- Seals a 6 mm encoder cable where it leaves a motor's cover.
- Sits in a moulded clamp's pocket: a rounded oblong, 14 x 11 at the open side, 3.3 deep, with walls closing in by 1°. The cable hole in its roof is 6.2.
- The clamp is screwed down on a flat metal face, with a port of about 11 x 8 under the middle of the pocket.
- A 7 mm ferrule crimped on the jacket bears on the underside when the cable is pulled.
- The cable does not move in use.
- IP40, oil mist, up to 90 C.
- 10,000 pieces a year, pushed on by hand.

The rubber has to seal in two places: on the metal face and round the jacket. One block of NBR does both if it is larger than its space.

The outline matches the pocket, including the 1° taper, so it drops in without folding and also leaves its mould easily. The height is 3.8 mm against a pocket of 3.3 mm, a squeeze of 13%. The port below gives the displaced rubber somewhere to go. The bore is 5.3 mm, so the jacket is gripped by 0.35 mm a side, yet the grommet can still be pushed along the cable by hand. With the jacket in the bore, the 7 mm ferrule has a ring of rubber only 0.5 mm wide to pull against; in a hard pull it is the clamp's roof that stops it, since the ferrule cannot pass the 6.2 hole. The mould parts at the wide end, which keeps the flash off the tapered sides.

The part in CadQuery (millimetres):

```python
"""Outlet grommet. Drawn free: the clamp squeezes it on the metal face and round the jacket."""

import cadquery as cq

ENCODER_CABLE_D = 6
GROMMET_L = 11
GROMMET_W = 14
GROMMET_H = 3.8
JACKET_GRIP = 0.35  # the bore is so much tighter a side than the cable
MOULD_DRAFT = 1

grommet = (
    cq.Workplane("XY")
    .slot2D(GROMMET_W, GROMMET_L, 90)
    .extrude(GROMMET_H, taper=MOULD_DRAFT)
    .faces(">Z")
    .workplane(origin=(0, 0, GROMMET_H))
    .hole(ENCODER_CABLE_D - 2 * JACKET_GRIP)
)

result = grommet
```
